The last barrel of our snake robot needs a housing behind it for the radio board, stop button and charging socket.

Datum: the centre of the barrel's rear face, 70 mm across. The barrel has M3 nuts and 5.9 mm peg seats at y ±15, z ±24. Leads pass forward through the middle. At the far end a round plate, 64.7 across and 5 thick, closes the housing. It is held by two M3 × 12 screws at z ±29, is 2.5 thick under their heads, and carries the board and the button, which is centred at y −16.5, z −9.5. The button's body and tags reach 23 mm forward from the plate's outer face, and must not enter the barrel.

The charging socket takes a 5.5/2.1 plug from the side. It has an M8 thread, a body 13 mm long, and a collar 10 across and 2 high. The robot rolls and drags, so the socket mustn't touch the ground. Air should be able to pass. Five a year.

The button sets the length. It needs 23 mm, so the shell is 25 mm long and the tags stop 2 mm short of the barrel.

A 3 mm flange bolts to the barrel on four pegs. Its 40 × 44 mm opening lets the leads through and gives the button's tags room. The wall is 1.6 mm, and 2.4 mm round the plate at the exposed end. A panel sunk 0.6 mm round the charging socket leaves 1 mm of wall there. Two bosses carry the plate, with nuts in side slots, so the resin has no threads.

The charging socket sits in a 12 mm square well whose floor lies 29 mm from the centre. Its collar then ends at 31 mm, 4 mm inside the 35 mm outline, where rolling can't reach it. The well's floor is 2.4 mm thick for the socket's nut to clamp on. Six slots, 12 × 2.4 mm, let air through.

It is printed in resin, open end up. The pegs stand 1.5 mm proud of the flange, so the flange is printed on supports.

The part in build123d (millimetres):

```python
"""Tail shell, screwed to the last barrel's rear face. x points forward, and the origin lies on the body's axis, 63 ahead of that face."""

from functools import cache
from build123d import *

BODY_R = 35
SNUG = 0.15  # on a printed pilot or pocket that locates, each side
LEAD_IN = 0.4
EDGE = 0.7  # chamfer on the shells' rims
M3_CLEAR = 3.4
NUT_AF = 5.5
NUT_H = 2.4
NUT_PLAY = 0.3
NUT_DEPTH = 5.8  # from the face of a boss to its nut
EAR_HOLE = 3.2
REAR = -63
SKIN = 1.6  # the wall ahead of the plate, as on the barrel
WALL, END_WALL = 2.4, 2  # round the plate and under the charge socket; at the sides of the socket's well
PINHOLE_D = 2.5
SLIT_W = 2.4
PANEL_DEPTH = 0.6
YOKE_SCREW_AT = (15, 24)
SCREW_DEPTH = 10.5
SPIGOT_D, SPIGOT_L = 5.4, 1.5
PLATE_T = 3
TAIL_END = -88
TAIL_PLATE_X = -83
TAIL_SCREW_Z = 29
TAIL_BOSS_D = 9.5
TAIL_OPENING = (40, 44, 12)  # the leads lie in loops through it
JACK_X, JACK_ANGLE, JACK_R = -74.5, 72, 29  # the charge socket; angles run about the body from z toward -y
JACK_WELL = 12
JACK_PANEL, JACK_PANEL_ANGLE = (18, 28), 82
TAIL_HOLE_ANGLE, TAIL_HOLE = 42, 5
TAIL_PINHOLE_X, TAIL_PINHOLE_ANGLE = -68, 92
TAIL_SLOTS, TAIL_SLOT_L = (16, -16, 100, -100, 164, -164), 12
JACK_HOLE = 8.2
FORE = (1, 0, 0)
ON_FLOOR = (Align.CENTER, Align.CENTER, Align.MIN)
YOKE_SCREWS = [(i * YOKE_SCREW_AT[0], j * YOKE_SCREW_AT[1]) for i in (1, -1) for j in (1, -1)]
TAIL_NUTS = [Plane((TAIL_PLATE_X + NUT_DEPTH, 0, side * TAIL_SCREW_Z), (0, 0, -side), FORE) for side in (1, -1)]


def across(x):
    """The plane across the body at x; its own axes are y and z."""
    return Plane.YZ.offset(x)


def looking_back(x):
    """The same plane, facing the tail."""
    return Plane((x, 0, 0), x_dir=(0, 1, 0), z_dir=(-1, 0, 0))


def round_body(angle, radius):
    """A plane that faces outward at that radius, turned about the body from z toward -y; its own x runs along the body."""
    return Plane.XY.rotated((angle, 0, 0)).offset(radius)


@cache
def spigot():
    """A dowel to go round a screw, with its lead-in; the screw's hole is cut once it is in place."""
    with BuildPart() as dowel:
        Cylinder(SPIGOT_D / 2, SPIGOT_L, align=ON_FLOOR)
        chamfer(dowel.edges().sort_by(Axis.Z)[-1], LEAD_IN)
    return dowel.part


@cache
def nut_slot(reach, height=NUT_H):
    """The room of an M3 nut that slides in along x."""
    with BuildPart() as slot:
        with BuildSketch():
            RegularPolygon(NUT_AF / 2 + SNUG, 6, major_radius=False)
            Rectangle(reach, NUT_AF + 2 * SNUG, align=(Align.MIN, Align.CENTER))
        extrude(amount=height + NUT_PLAY)
    return slot.part


inner, floor, dowel = BODY_R - WALL, REAR - PLATE_T, spigot()
screws, slot = [(0, TAIL_SCREW_Z), (0, -TAIL_SCREW_Z)], nut_slot(TAIL_BOSS_D / 2 + 0.5)
with BuildPart() as shell:
    with BuildSketch(across(TAIL_END)):
        Circle(BODY_R)
    extrude(amount=REAR - TAIL_END)
    with Locations(across(TAIL_END)):
        Cylinder(inner, floor - TAIL_END, align=ON_FLOOR, mode=Mode.SUBTRACT)
    chamfer(shell.edges().group_by(Axis.X)[0] + shell.edges().group_by(Axis.X)[-1], EDGE)
    with Locations(across(TAIL_PLATE_X)):  # ahead of the plate it is as thin as a barrel
        Cylinder(BODY_R - SKIN, floor - TAIL_PLATE_X, align=ON_FLOOR, mode=Mode.SUBTRACT)
    with BuildSketch(across(TAIL_PLATE_X)):  # bosses for the plate
        with Locations(*screws):
            Circle(TAIL_BOSS_D / 2)
    extrude(amount=floor - TAIL_PLATE_X)
    with Locations(looking_back(TAIL_PLATE_X)), Locations(*screws):
        CounterSinkHole(M3_CLEAR / 2, M3_CLEAR / 2 + LEAD_IN, SCREW_DEPTH, 90)
    with Locations(*TAIL_NUTS):
        add(slot, mode=Mode.SUBTRACT)
    with BuildSketch(across(floor)):
        RectangleRounded(*TAIL_OPENING)
    extrude(amount=PLATE_T, mode=Mode.SUBTRACT)
    with Locations(across(REAR)), Locations(*YOKE_SCREWS):
        add(dowel)
        Hole(EAR_HOLE / 2, PLATE_T)
    # The charge socket lies in a sunk panel and a well, out of the ground's reach
    with BuildSketch(round_body(JACK_ANGLE, JACK_R - WALL)):
        with Locations((JACK_X, 0)):
            RectangleRounded(JACK_WELL + 2 * END_WALL, JACK_WELL + 2 * END_WALL, 3)
    extrude(amount=BODY_R - SKIN - JACK_R + WALL)
    with BuildSketch(across(JACK_X)):
        Circle(BODY_R + 1)
        Circle(BODY_R - PANEL_DEPTH, mode=Mode.SUBTRACT)
        Rectangle(JACK_PANEL[1], 2 * BODY_R, rotation=JACK_PANEL_ANGLE, align=(Align.CENTER, Align.MIN), mode=Mode.INTERSECT)
    extrude(amount=JACK_PANEL[0] / 2, both=True, mode=Mode.SUBTRACT)
    with BuildSketch(round_body(JACK_ANGLE, JACK_R)):
        with Locations((JACK_X, 0)):
            RectangleRounded(JACK_WELL, JACK_WELL, 2)
    extrude(amount=BODY_R, mode=Mode.SUBTRACT)
    for x, angle, radius, d in ((JACK_X, JACK_ANGLE, JACK_R, JACK_HOLE), (JACK_X, TAIL_HOLE_ANGLE, BODY_R, TAIL_HOLE),
                                (TAIL_PINHOLE_X, TAIL_PINHOLE_ANGLE, BODY_R, PINHOLE_D)):
        with Locations(round_body(angle, radius)), Locations((x, 0)):
            Hole(d / 2, WALL + 0.5)
    for angle in TAIL_SLOTS:
        with BuildSketch(round_body(angle, inner - 0.5)):
            with Locations((JACK_X, 0)):
                SlotOverall(TAIL_SLOT_L, SLIT_W)
        extrude(amount=2 * WALL, mode=Mode.SUBTRACT)

result = shell.part
```
